Datum: front joint face, on the axis; z rearward, y up, angles seen from behind. Millimetres.

- Job: joins a servo motor's stator frame to its encoder; holds the rear bearing and power socket.
- Frame: 55.97 x 2.4 spigot, 56 x 1 O-ring; M3 screws at (26.8, 16.5) and quarter turns, entering 6.3.
- Stator, inside the frame: its resin, 53 across, ends at z 6.5; its phase plug, radius 18.8, 217.5°, ends at z 11.3.
- Bearing: 26 x 8, from z 9.6; 191 N radial, 134 N rearward. Its retainer takes three M2 screws, radius 16.2, at 30, 150, 270°.
- Cover: joint at z 19.2, 56 bore with a 56 x 1 O-ring in its mouth; M3 at (16.5, 26.8) and quarter turns, entering 7.4.
- Encoder: 51 pilot, face at z 19.7; M2 at radius 22.3, 30, 150, 260°.
- Power socket, z 11.1: rim 16.7 x 5.7, underside at y 23.8, pin block 14.1 x 3.1; gasket squeezed to 1.2; M2 lock screw at y 20.8, along z.
- Cable plug: M2 at x ±8.4, z 4.3 and x ±12.5, z 11.1.
- Earth: M3, radius 21.7, 315°, face z 14.2.
- IP67; 200,000 yearly.

Nearly every face of this piece holds something, so it is die-cast in A380 with a slide for the socket's recess. Turning, drilling, tapping and milling then finish only the working faces, and the rest is painted. The earth boss's face stays as cast, so it is masked over its full 6.5 mm and left bare: under paint, the earth tag would reach the bracket through the M3 screw's thread alone.

A web 3.4 mm thick divides motor from encoder. The bearing's boss is 32 mm across at its root, and its wall round the seat tapers from 3 to 2.6 mm. It stops 0.25 mm short of the bearing's front face, so the retainer clamps the ring and not the boss.

The encoder side carries a 55.97 mm spigot for the cover, with the 51 mm encoder pilot inside it.

A deep pad behind the top wall surrounds the socket's opening. The gasket's seat is milled at y = 22.6, which leaves the required 1.2 mm under the socket. Its height is held to 0.05 mm, because it sets the squeeze together with the lock screw's hole. That leaves 0.8 mm of metal over the M2 thread, a thin spot that these two heights force.

CAD program (CadQuery, mm):

```python
"""Rear bracket. z = 0 is the motor's mounting face, so the front joint face, the brief's datum, lies at z = 32; x and y are the brief's."""

import math
import cadquery as cq

SIDE = 60
RELIEF, RELIEF_R, EDGE_R = 19.4, 6, 1  # half width of the flats; the corner reliefs clear the M5 mounting bolts
FRAME_TO = 32
COVER_FROM = 51.2
DRAFT, CORE_DRAFT, PIN_DRAFT = 1, 2, 3  # degrees: outside, inside, in small pockets
STOCK = 0.4  # left on cast faces that are machined
BREAK, CAST_R = 0.3, 0.6  # lead-in chamfers; inside corners of castings and mouldings
TIE_AT = (26.8, 16.5)
COVER_SCREW_AT = TIE_AT[::-1]
M3_THREAD_DEPTH = 8.5
PITCH = {2: 0.4, 2.5: 0.45, 3: 0.5}
DRILL_POINT = 140
REGISTER_D, REGISTER_PLAY, REGISTER_DEPTH, SPIGOT_H = 56, 0.03, 2.5, 2.4
GLAND_D = 57.6
GLAND_DEPTH = 1.25
REAR_BEARING = (10, 26, 8, 15.1)
REAR_BEARING_AT = 41.6
SEAT_FIT = 0.01  # k6 on the shaft, H7 in the brackets
REAR_SEAT = REAR_BEARING_AT + REAR_BEARING[2]
RETAINER_R, RETAINER_ANGLES = 16.2, (30, 150, 270)
RETAINER_THREAD_DEPTH = 4.6
RETAINER_NIP = 0.25  # the outer ring stands this far out of its boss, so that the retainer clamps one that is 0.12 narrow too
ROOM_D = 54.2
REAR_FLOOR, REAR_BOSS_D, REAR_LOBE_D, REAR_HOLE_D = 48.3, 32, 6.4, 21
ENCODER_FACE, ENCODER_PILOT_D = 51.7, 51
SCREW_SEAT, COUNTERBORE_D = 49.9, 4.4
EARTH_R = 21.7
EARTH_ANGLE = 315
EARTH_BOSS_D = 6.4
EARTH_FACE = 46.2  # as cast, and masked from the paint: the earth tag needs bare metal
CARRIER_SCREW_R, CARRIER_ANGLES = 22.3, (30, 150, 260)  # uneven, so that it fits one way
WINDOW_AT, WINDOW_L, WINDOW_W, WINDOW_R = 43.1, 17, 6, 0.7
PLUG_HOLES = ((8.4, 36.3, 2.3), (12.5, WINDOW_AT, 3.8))  # M2 for the cable's plug: half spacing, place, thread depth
LEDGE_AT, LEDGE_W, PAD_W, PAD_UNDER, PAD_FROM = 22.6, 1, 20.6, 21.5, 39.3
GASKET_SEAT_L, GASKET_SEAT_W, GASKET_SEAT_R = 16.6, 5.6, 1.1  # the ledge is milled from the same axis as the lock screw's hole
BLOCK_R = 0.4
BLOCK_KEY = 1.1
BLOCK_PLAY = 0.25
LOCK_AT = 20.8
LOCK_BOSS_D = 4.6
LOCK_BOSS_FROM = 45.3


def tan(degrees):
    return math.tan(math.radians(degrees))


def polar(radius, degrees):
    return radius * math.cos(math.radians(degrees)), radius * math.sin(math.radians(degrees))


def pinwheel(point):
    x, y = point
    return [(x, y), (-y, x), (-x, -y), (y, -x)]


def rear_top(z):
    """Height of the rear bracket's drafted top."""
    return SIDE / 2 - (z - FRAME_TO) * tan(DRAFT)


def turned(points, round_at=(), radius=0):
    """A solid of revolution about z through (radius, z) points; those listed by index are rounded."""
    section = cq.Sketch().polygon([*points, points[0]])
    for i in round_at:
        section = section.vertices(cq.selectors.NearestToPointSelector((*points[i], 0))).fillet(radius).reset()
    return cq.Workplane("XZ").placeSketch(section).revolve(360, (0, 0, 0), (0, 1, 0))


def drill_depth(d, thread):
    """Depth of the tap drill's full diameter under a blind thread."""
    return thread + 2 * PITCH[d]


def tapped_hole(d, thread):
    """A blind tapped hole from z = 0 downward, with its lead-in and the drill's point."""
    core, full = (d - PITCH[d]) / 2, drill_depth(d, thread)
    return turned([(0, 0.5), (d / 2 + 0.15, 0.5), (d / 2 + 0.15, 0), (d / 2, -0.15), (d / 2, -thread), (core, -thread), (core, -full), (0, -full - core / tan(DRILL_POINT / 2))])


def register(face, way):
    """The room for a spigot and its O-ring, behind a joint face."""
    r, gland = REGISTER_D / 2, GLAND_D / 2
    steps = [(gland + BREAK, -1), (gland + BREAK, 0), (gland, BREAK), (gland, GLAND_DEPTH), (r + 0.15, GLAND_DEPTH), (r, GLAND_DEPTH + 0.15), (r, REGISTER_DEPTH), (25, REGISTER_DEPTH), (25, -1)]
    return turned([(radius, face + way * depth) for radius, depth in steps])


def round_spigot(face, way):
    """What is turned away to leave a spigot on a joint face."""
    r = (REGISTER_D - REGISTER_PLAY) / 2
    steps = [(SIDE, 0), (r, 0), (r, SPIGOT_H - BREAK), (r - BREAK, SPIGOT_H), (0, SPIGOT_H), (0, 6), (SIDE, 6)]
    return turned([(radius, face + way * height) for radius, height in steps])


def body_outline():
    corners = [(SIDE / 2, -RELIEF), (SIDE / 2, RELIEF), (RELIEF, RELIEF)]
    points = [point for quarter in zip(*map(pinwheel, corners)) for point in quarter]
    inner = RELIEF + 1
    return (
        cq.Sketch()
        .polygon([*points, points[0]])
        .vertices("<X or >X or <Y or >Y")
        .fillet(EDGE_R)
        .reset()
        .vertices(cq.selectors.BoxSelector((-inner, -inner, -1), (inner, inner, 1)))
        .fillet(RELIEF_R)
        .reset()
    )


EARTH_AT = polar(EARTH_R, EARTH_ANGLE)
RETAINER_SCREWS = [polar(RETAINER_R, a) for a in RETAINER_ANGLES]
CARRIER_SCREWS = [polar(CARRIER_SCREW_R, a) for a in CARRIER_ANGLES]
BLOCK_L, BLOCK_W = (size - 2 * LEDGE_W - 0.9 for size in (WINDOW_L, WINDOW_W))


def rounded(length, width, radius, inset=0):
    """A rounded rectangle, or one that lies inside it by the inset."""
    return cq.Sketch().rect(length - 2 * inset, width - 2 * inset).vertices().fillet(radius - inset).reset()


def block_outline(play, inset=0):
    """The power socket's pin block, or with play its opening. The earth end is clipped, so that the socket goes in one way only."""
    return (
        cq.Sketch()
        .rect(BLOCK_L + 2 * (play - inset), BLOCK_W + 2 * (play - inset))
        .vertices(">X")
        .chamfer(BLOCK_KEY + play / 2 - (2 - math.sqrt(2)) * inset)
        .reset()
        .vertices()
        .fillet(BLOCK_R + play - inset)
        .reset()
    )


def drafted(place, height, draft, outline, *sizes):
    """A pad or pocket that narrows from its outline on the workplane."""
    tip = outline(*sizes, abs(height) * tan(draft)).moved(cq.Location((0, 0, height)))
    return place.placeSketch(outline(*sizes), tip).loft()


def boss(at, radius, face):
    """A round boss that hangs from the rear floor down to its face."""
    height = REAR_FLOOR + 0.5 - face
    return (
        cq.Workplane("XY", origin=(*at, REAR_FLOOR + 0.5))
        .circle(radius)
        .workplane(offset=-height)
        .circle(radius - height * tan(PIN_DRAFT))
        .loft()
    )


def power_window():
    """The recess of the power socket as cast, and the opening inside its ledge."""
    ledge = LEDGE_AT + STOCK
    recess = drafted(cq.Workplane("XZ", origin=(0, SIDE / 2, WINDOW_AT)), SIDE / 2 - ledge, CORE_DRAFT, rounded, WINDOW_L, WINDOW_W, WINDOW_R)
    opening = drafted(cq.Workplane("XZ", origin=(0, ledge, WINDOW_AT)), ledge - PAD_UNDER + 0.5, PIN_DRAFT, block_outline, BLOCK_PLAY)
    return recess.union(opening)


def rear_casting():
    mouth, step, back = FRAME_TO - STOCK, FRAME_TO + REGISTER_DEPTH - STOCK, COVER_FROM + STOCK
    end, boss_face = back + SPIGOT_H, REAR_BEARING_AT + RETAINER_NIP - STOCK
    room, spigot, recess, bore, hole = ROOM_D / 2, REGISTER_D / 2 + STOCK, ENCODER_PILOT_D / 2 - STOCK, REAR_BEARING[1] / 2 - STOCK, REAR_HOLE_D / 2
    casting = cq.Workplane("XY", origin=(0, 0, mouth)).placeSketch(body_outline()).extrude(back - mouth, taper=DRAFT)
    # Spigot and recess on the encoder's side; room, bosses and socket pad on the motor's side
    casting = casting.union(turned([(0, back), (spigot + 0.15, back), (spigot, end), (recess, end), (recess - 0.1, ENCODER_FACE + STOCK), (0, ENCODER_FACE + STOCK)]))
    casting = casting.cut(turned([(0, mouth), (REGISTER_D / 2 - STOCK, mouth), (REGISTER_D / 2 - STOCK - 0.15, step), (room, step), (room - (REAR_FLOOR - step) * tan(CORE_DRAFT), REAR_FLOOR),
                                  (REAR_BOSS_D / 2, REAR_FLOOR), (REAR_BOSS_D / 2 - 0.4, boss_face), (bore, boss_face), (bore - 0.35, REAR_SEAT - STOCK), (hole, REAR_SEAT - STOCK), (hole - 0.25, end), (0, end)], (4, 5), 1))
    for at in RETAINER_SCREWS:
        casting = casting.union(boss(at, REAR_LOBE_D / 2, boss_face))
    casting = casting.union(boss(EARTH_AT, EARTH_BOSS_D / 2 + 0.2, EARTH_FACE))
    casting = casting.edges(cq.selectors.NearestToPointSelector((*EARTH_AT, REAR_FLOOR))).fillet(CAST_R)
    casting = casting.union(boss((0, LOCK_AT), LOCK_BOSS_D / 2 + 0.2, LOCK_BOSS_FROM))
    pad_place = cq.Workplane("XY", origin=(0, PAD_UNDER - 0.2 + 6.8 / 2, REAR_FLOOR + 0.5))
    casting = casting.union(drafted(pad_place, PAD_FROM - REAR_FLOOR - 0.5, CORE_DRAFT, rounded, PAD_W + 0.7, 6.8, 1.2))
    # Foot of the lock screw's boss and of the pad
    foot = cq.selectors.BoxSelector(
        (-PAD_W, LOCK_AT - LOCK_BOSS_D, REAR_FLOOR - 0.1), (PAD_W, SIDE / 2, REAR_FLOOR + 0.1), boundingbox=True
    )
    casting = casting.edges(foot).fillet(0.5)
    return casting.cut(power_window())


bore, boss_face, recess, end = (REAR_BEARING[1] + SEAT_FIT) / 2, REAR_BEARING_AT + RETAINER_NIP, ENCODER_PILOT_D / 2, COVER_FROM + SPIGOT_H
bracket = rear_casting()
# Motor side: joint face, register and bearing seat
bracket = bracket.cut(cq.Workplane("XY").box(2 * SIDE, 2 * SIDE, FRAME_TO, centered=(True, True, False)))
bracket = bracket.cut(register(FRAME_TO, 1))
bracket = bracket.cut(turned([(0, PAD_FROM), (20, PAD_FROM), (20, boss_face), (bore + BREAK, boss_face), (bore, boss_face + BREAK), (bore, REAR_SEAT), (0, REAR_SEAT)]))
# Encoder side: the cover's spigot and the carrier's pilot
bracket = bracket.cut(round_spigot(COVER_FROM, 1))
bracket = bracket.cut(turned([(0, end), (recess + BREAK, end), (recess, end - BREAK), (recess, ENCODER_FACE), (0, ENCODER_FACE)]))

cover_hole = tapped_hole(3, M3_THREAD_DEPTH)
tie_hole = cover_hole.rotate((0, 0, 0), (1, 0, 0), 180)
retainer_hole = tapped_hole(2, RETAINER_THREAD_DEPTH).rotate((0, 0, 0), (1, 0, 0), 180)
for x, y in pinwheel(TIE_AT):
    bracket = bracket.cut(tie_hole.translate((x, y, FRAME_TO)))
for x, y in pinwheel(COVER_SCREW_AT):
    bracket = bracket.cut(cover_hole.translate((x, y, COVER_FROM)))
for x, y in RETAINER_SCREWS:
    bracket = bracket.cut(retainer_hole.translate((x, y, boss_face)))

bracket = (
    bracket.copyWorkplane(cq.Workplane("XY", origin=(0, 0, ENCODER_FACE)))
    .pushPoints([(0, LOCK_AT)])
    .cboreHole(2, COUNTERBORE_D, ENCODER_FACE - SCREW_SEAT, ENCODER_FACE - WINDOW_AT)
    .pushPoints(CARRIER_SCREWS)
    .hole(2, ENCODER_FACE - REAR_FLOOR + 0.2)
    .pushPoints([EARTH_AT])
    .hole(3, ENCODER_FACE - EARTH_FACE)
)
# Seat of the power socket's gasket
bracket = bracket.cut(
    cq.Workplane("XZ", origin=(0, SIDE / 2, WINDOW_AT))
    .placeSketch(rounded(GASKET_SEAT_L, GASKET_SEAT_W, GASKET_SEAT_R))
    .extrude(SIDE / 2 - LEDGE_AT)
)
# Fixing holes for the power cable's plug
for across, along, thread in PLUG_HOLES:
    plug_hole = tapped_hole(2, thread).rotate((0, 0, 0), (1, 0, 0), -90)
    for side in (-1, 1):
        bracket = bracket.cut(plug_hole.translate((side * across, rear_top(along), along)))

result = bracket
```
